An air pouch drives a hopping robot's leg down, and this piece, 20 a year, backs the pouch and holds the hinge; the datum is 2 mm above the hinge, x outward, z up. Its rear face, at x = -16, meets a block 28 mm wide and 24 high, with two 2.9 mm screws at y = ±9.5, z = -7 and an 18.3 mm pocket on an axis falling outward by 11 degrees, where it must trap the 17 x 4 mm flange, rooted 23 mm behind the hinge, of a 12.6 mm rubber sleeve that bends down 35 degrees. The first segment of the 60 mm wide pouch lies under z = 12 from its fold, at x = 6, to x = 76, hangs by 4.5 mm holes at x = 71, y = ±22, with an inlet bar under it on the same pegs, 3 mm thick there and 6 mm at its boss, and vents upward at x = 25 to 45, y = 0 and -10; its air comes in at x = 62, y = 12, through a throat 12 mm wide, where the films must part; a 3.6 mm cable tie at x = 8.3, 48 mm wide inside, keeps the fold; a clip, 62.3 mm wide inside, slides on as far as x = 46, and snaps into the plate's back with two keys, 8 x 3 mm and 0.6 high, at x = 59, y = ±18.5; the push reaches 3.3 N m about the hinge.

The pouch pushes the leg down and this piece up, and both forces meet at the hinge. I therefore make the sleeve's cap and the pouch's plate as one, in printed resin, so that no joint lies between them.

The cap's collar presses the flange by 0.6 mm. Its bore is 13.2 mm, so the sleeve slips through, and it opens in a mouth of 6 mm radius, over which the sleeve bends without a sharp edge.

The plate is 4 mm thick and 62 mm wide under the clip, with a shoulder on each edge at x = 46 that stops it. At the root the plate is 40 mm wide, and 3.3 N·m would give about 30 MPa; a haunch 2.5 mm high on its back brings that to about 20. Each push stretches the inner corner under the root, at x = 0, z = 12. The same sum gives 14 MPa there, which a sharp corner would at least double, and resin is brittle; the corner therefore has a 1 mm radius, which on a root 6.5 mm thick raises the stress about 1.7 times, to 24 MPa. The radius runs on round the cap's front corners to x = -2, and stops 1 mm short of the vents' grooves. Two grooves, 3 mm wide and 1 mm deep, lead the vents' air out behind the fold. Two 4 mm pegs carry the pouch. It is printed back down, on supports, since the haunch holds the plate 2.5 mm off the printer's platform; their marks are sanded off where the clip slides.

The model, in build123d:

```python
"""Tray. The cap that traps the sleeve's flange, in one piece with the plate that the pouch bears on."""

import math
from build123d import *

def tan(degrees):
    return math.tan(math.radians(degrees))


FINE_FIT = 0.15
LEAD = 0.5  # lead-in chamfers
BODY_W, BODY_H, BODY_L, CAP_L, BODY_R = 28, 24, 38, 16, 4
BODY_TOP = BODY_H / 2
CAP_SCREW_Y, CAP_SCREW_Z = 9.5, -7
CAP_SCREW_HOLE = 3.2
CAP_SCREW_PILOT, CAP_SCREW_DEPTH = 2.5, 11  # for a 2.9 mm thread-forming screw
TRAY_T, TRAY_W, TRAY_L, TRAY_FLARE = 4, 62, 76, 17
TRAY_TOP = BODY_TOP + TRAY_T
TRAY_STEP = 1.5  # a shoulder on each edge, which the clip stops on
HAUNCH_W, HAUNCH_H, HAUNCH_X = 20, 2.5, 8  # stiffens the tray's root
UNDER_R, UNDER_END = 1, -2  # the radius in the corner under that root, and where it ends on the cap's rounded corners
CLIP_X = 46
CLIP_L = 26
CLIP_GAP = 34
CLIP_PLAY = 0.15
KEY_L = 8
KEY_W = 3
KEY_H = 0.6
PEG_D = 4
PEG_X = 71
PEG_Y = 22
HINGE_Z = -2  # the sleeve bends over the cap's mouth
REST, STROKE = 11, 35  # a limb's angle from its tray as it stands, with its sleeve straight, and its swing from there
SLEEVE_D = 12
SLEEVE_ROOT = -23
ROOT_T = 4
ROOT_SQUEEZE = 0.6
BRAID_T = 0.3
BRAID_D = SLEEVE_D + 2 * BRAID_T
CAP_PLAY = 0.3  # round the sleeve in the cap's bore
PILOT_D, BELL_R = 18, 6  # the cap's collar, and its mouth that the sleeve bends over
PILOT_END = SLEEVE_ROOT + ROOT_T - ROOT_SQUEEZE
BELL_PROUD = 0.8  # that mouth stands forward into the bend, where it bears the pouch's push
FILM = 0.15
POUCH_T = 2 * FILM
WAIST_W = 48
VENT_PITCH = 10
TRAY_VENT_X, TRAY_VENT_ROWS = 35, (0, -VENT_PITCH)  # the first segment's two rows of three, each under a groove in the tray
DUCT_W, DUCT_H, DUCT_END = 3, 1, 2  # those grooves, which open behind the fold
PLUG_T = 6
PLUG_Y = 12
PORT_X = 62
THROAT_W = 12
THROAT_ROOM_L, THROAT_ROOM_H = 20, 1  # a hollow in the tray, where the films part along the throat
LARGE_TIE = (3.6, 1.2)
FOLD_TIE_X = 8.3
SWING = Pos(0, 0, HINGE_Z) * Rot(0, REST, 0)
ON_FLOOR = (Align.CENTER, Align.CENTER, Align.MIN)
FROM_X_ON_FLOOR = (Align.MIN, Align.CENTER, Align.MIN)


def across(x):
    """The plane square to X at x; a sketch's axes on it are Y and Z."""
    return Plane.YZ.offset(x)


def body_block(top=BODY_TOP):
    """The rounded block that housing and cap make together."""
    with BuildPart() as block:
        with Locations((-BODY_L, 0, -BODY_TOP)):
            Box(BODY_L, BODY_W, BODY_TOP + top, align=FROM_X_ON_FLOOR)
        fillet(block.edges().filter_by(lambda e: e.center().Z < top - 1), BODY_R)
    return block.part


def cap_screws(x):
    """The two cap screws' places at x, looking rearward."""
    return [Pos(x, y, CAP_SCREW_Z) * Rot(0, -90, 0) for y in (CAP_SCREW_Y, -CAP_SCREW_Y)]


PEGS = [(PEG_X, y, BODY_TOP) for y in (PEG_Y, -PEG_Y)]
PEG_L = POUCH_T + PLUG_T
KEY_Y = (CLIP_GAP + KEY_W) / 2

waist_x, wide = FOLD_TIE_X + LARGE_TIE[0] / 2, TRAY_W / 2 + TRAY_STEP
half = [(-CAP_L, BODY_W / 2), (waist_x, WAIST_W / 2), (TRAY_FLARE, wide), (CLIP_X, wide), (CLIP_X, TRAY_W / 2), (TRAY_L, TRAY_W / 2)]
bore = BRAID_D / 2 + CAP_PLAY
knee = BELL_PROUD - bore * tan(STROKE / 2)  # where the sleeve's underside bends at full stroke
duct_start = TRAY_VENT_X + VENT_PITCH + 2 * DUCT_W  # with room for the film to creep as it swells
with BuildPart() as tray:
    add(body_block())
    split(bisect_by=across(-CAP_L), keep=Keep.TOP)
    with BuildSketch(Plane.XY.offset(BODY_TOP)) as plan:
        Polygon(*[(x, -y) for x, y in half], *half[::-1], align=None)
        fillet(plan.vertices().group_by(Axis.X)[-1], 2)
        fillet(plan.vertices().filter_by(lambda v: abs(v.X - TRAY_FLARE) < 0.1), 12)
    extrude(amount=TRAY_T)
    # a radius in the corner that each push stretches; only the front is rounded, since the plate tapers away along the cap's sides
    behind = split(bisect_by=across(UNDER_END), keep=Keep.BOTTOM, mode=Mode.PRIVATE)
    split(bisect_by=across(-CAP_L / 2), keep=Keep.TOP)
    fillet(tray.edges().filter_by(Axis.Y).filter_by_position(Axis.X, -1, 1).filter_by_position(Axis.Z, BODY_TOP - 1, BODY_TOP + 1), UNDER_R)
    split(bisect_by=across(UNDER_END), keep=Keep.TOP)
    add(behind)
    with BuildSketch(Plane.XZ):
        Polygon((-CAP_L, TRAY_TOP), (HAUNCH_X, TRAY_TOP), (0, TRAY_TOP + HAUNCH_H), (-HAUNCH_X, TRAY_TOP + HAUNCH_H), align=None)
    extrude(amount=HAUNCH_W / 2, both=True)
    # the collar that pilots it in the housing and presses on the flange
    with BuildSketch(Plane(SWING)):
        Polygon((PILOT_END, 0), (-CAP_L / 2, 0), (-CAP_L / 2, PILOT_D / 2), (PILOT_END + LEAD, PILOT_D / 2), (PILOT_END, PILOT_D / 2 - LEAD), align=None)
    revolve(axis=SWING.x_axis)
    # the sleeve slips through this bore, and bends over its bell mouth
    with BuildSketch(Plane(SWING)) as way:
        Polygon((PILOT_END - LEAD, 0), (knee + BELL_R, 0), (knee + BELL_R, bore + BELL_R * tan(STROKE)), (knee, bore), (PILOT_END + LEAD, bore),
                (PILOT_END - LEAD, bore + 2 * LEAD), align=None)
        fillet(way.vertices().filter_by(lambda v: abs(v.X - knee) < 0.1), BELL_R)
    revolve(axis=SWING.x_axis, mode=Mode.SUBTRACT)
    with Locations(*cap_screws(-CAP_L)):
        CounterSinkHole(CAP_SCREW_PILOT / 2, CAP_SCREW_HOLE / 2, CAP_SCREW_DEPTH, 90)
    with Locations(*PEGS):
        Cylinder(PEG_D / 2, PEG_L, rotation=(180, 0, 0), align=ON_FLOOR)
    chamfer(tray.edges().filter_by_position(Axis.X, CLIP_X + 1, TRAY_L).group_by(Axis.Z)[0], LEAD)
    with BuildSketch(Plane.XY.offset(BODY_TOP)):
        with Locations((PORT_X + (THROAT_W - THROAT_ROOM_L) / 2, PLUG_Y)):
            SlotOverall(THROAT_ROOM_L, THROAT_W)
    extrude(amount=THROAT_ROOM_H, mode=Mode.SUBTRACT)
    # grooves that let the first segment's vents blow
    with BuildSketch(Plane.XY.offset(BODY_TOP)):
        with Locations(*[((DUCT_END + duct_start) / 2, y) for y in TRAY_VENT_ROWS]):
            SlotOverall(duct_start - DUCT_END, DUCT_W)
    extrude(amount=DUCT_H, mode=Mode.SUBTRACT)
    # pockets for the clip's keys
    with Locations(*[(CLIP_X + CLIP_L / 2, y, TRAY_TOP) for y in (KEY_Y, -KEY_Y)]):
        Box(KEY_L + 2 * FINE_FIT, KEY_W + 4 * FINE_FIT, 2 * (KEY_H + CLIP_PLAY), mode=Mode.SUBTRACT)

result = tray.part
```
